This is the front panel of a laboratory instrument, under a sealed membrane of 296 x 79 mm that is 0.375 mm thick and wiped with ethanol. From the panel's centre, a 50.3 x 19 mm display lies at (-70, 14) and 3 mm lamps at x -25, y 5, 11, 17 and 23. Four keys of 13.5 x 9 mm lie at y -27, x -113, -89, -65 and -41; they move 0.3 mm under about 4 N, and the membrane must give with them. Their circuit board is 6.5 mm behind the panel, with screw holes at (-124, 30), (-18, 30), (-101, -27) and (-53, -27). The panel lies on a console with an opening of 122 x 75 mm for the board, centred at (-71, 0), and 7 mm holes at x -141, 0 and 141, y ±30, and is fixed from behind, where washers seat 4 mm below the console's face. Production is 1,000 a year.

No screw may show or pierce the membrane, so all fixing is from behind, into bosses moulded on the panel's back. With ten bosses and nine windows in one piece, an ABS moulding pays at this volume.

The plate is 303 x 86 mm and 2.5 mm thick. A rim 0.7 mm higher surrounds the membrane and protects its edge from fingernails and cloths. Round the keys a field of 108 x 28 mm is sunk 0.5 mm, so the membrane can bend down with a key instead of lying hard on the panel.

Windows have 0.35 mm of play round display and keys. The four board bosses are 6.5 mm high and set the board's distance. The six console bosses are 3.8 mm high, 0.2 mm short of the washers' seat, so the screws clamp the panel on the console and not the washers on the bosses. Their 2.3 mm pilot holes run through, hidden by the membrane.

The part in CadQuery (millimetres):

```python
"""Panel."""

import cadquery as cq

WALL = 3
FILM = (296, 79)
PANEL_T = 2.5
BEAD = 3
DISPLAY = (50.3, 19)
DISPLAY_AT = (-70, 14)
LAMPS = [(-25, 5 + 6 * k) for k in range(4)]
KEY_PITCH = 24
KEYS = [(-113 + KEY_PITCH * k, -27) for k in range(4)]
KEY = (13.5, 9)
WINDOW_PLAY = 0.35
KEY_FIELD, KEY_FIELD_AT, KEY_FIELD_Z = (108, 28), (-77, -22.5), PANEL_T - 0.5  # sunk behind the membrane, which is unglued there and gives with a key
PANEL_SCREWS = [(x, y) for x in (-141, 0, 141) for y in (-30, 30)]  # from behind, into bosses that stand in the console's holes
PANEL_SEAT = WALL + 1
BOSS_D = 6
PILOT_D = 2.3
FACE_BOARD_X = -71
FACE_BOARD_Z = -6.5
FACE_BOSSES = [(FACE_BOARD_X + x, 30) for x in (-53, 53)] + [(x + KEY_PITCH / 2, y) for x, y in KEYS[::2]]


def rounded(width, height, radius):
    return cq.Sketch().rect(width, height).vertices().fillet(radius)


def panel_windows():
    play = WINDOW_PLAY
    display = (
        cq.Workplane("XY")
        .center(*DISPLAY_AT)
        .rect(DISPLAY[0] + 2 * play, DISPLAY[1] + 2 * play)
        .extrude(PANEL_T)
        .edges("|Z")
        .fillet(0.6)
    )
    keys = (
        cq.Workplane("XY")
        .pushPoints(KEYS)
        .rect(KEY[0] + 2 * play, KEY[1] + 2 * play)
        .extrude(PANEL_T)
        .edges("|Z")
        .fillet(1 + play)
    )
    return display.union(keys)


panel = (
    cq.Workplane("XY")
    .placeSketch(rounded(FILM[0] + 2 * BEAD + 1, FILM[1] + 2 * BEAD + 1, BEAD + 1))
    .extrude(PANEL_T + 0.7, taper=1)
    .faces(">Z")
    .edges()
    .fillet(1)
)
film_seat = (
    cq.Workplane("XY", origin=(0, 0, PANEL_T))
    .placeSketch(rounded(FILM[0] + 0.6, FILM[1] + 0.6, 1.8))
    .extrude(1, taper=-10)
)
key_field = (
    cq.Workplane("XY", origin=(*KEY_FIELD_AT, KEY_FIELD_Z))
    .placeSketch(rounded(*KEY_FIELD, 3))
    .extrude(1, taper=-10)
)
lamps = cq.Workplane("XY").pushPoints(LAMPS).circle(1.7).extrude(PANEL_T)
panel = panel.cut(film_seat).cut(key_field).cut(panel_windows()).cut(lamps)

for places, height in ((FACE_BOSSES, -FACE_BOARD_Z), (PANEL_SCREWS, PANEL_SEAT - 0.2)):
    foot = cq.Workplane("XY", origin=(0, 0, -height))
    bosses = foot.pushPoints(places).circle(BOSS_D / 2).extrude(height, taper=-1)
    pilots = cq.Workplane("XY").pushPoints(places).circle(PILOT_D / 2).extrude(10, both=True)
    panel = panel.union(bosses).cut(pilots)

result = panel
```
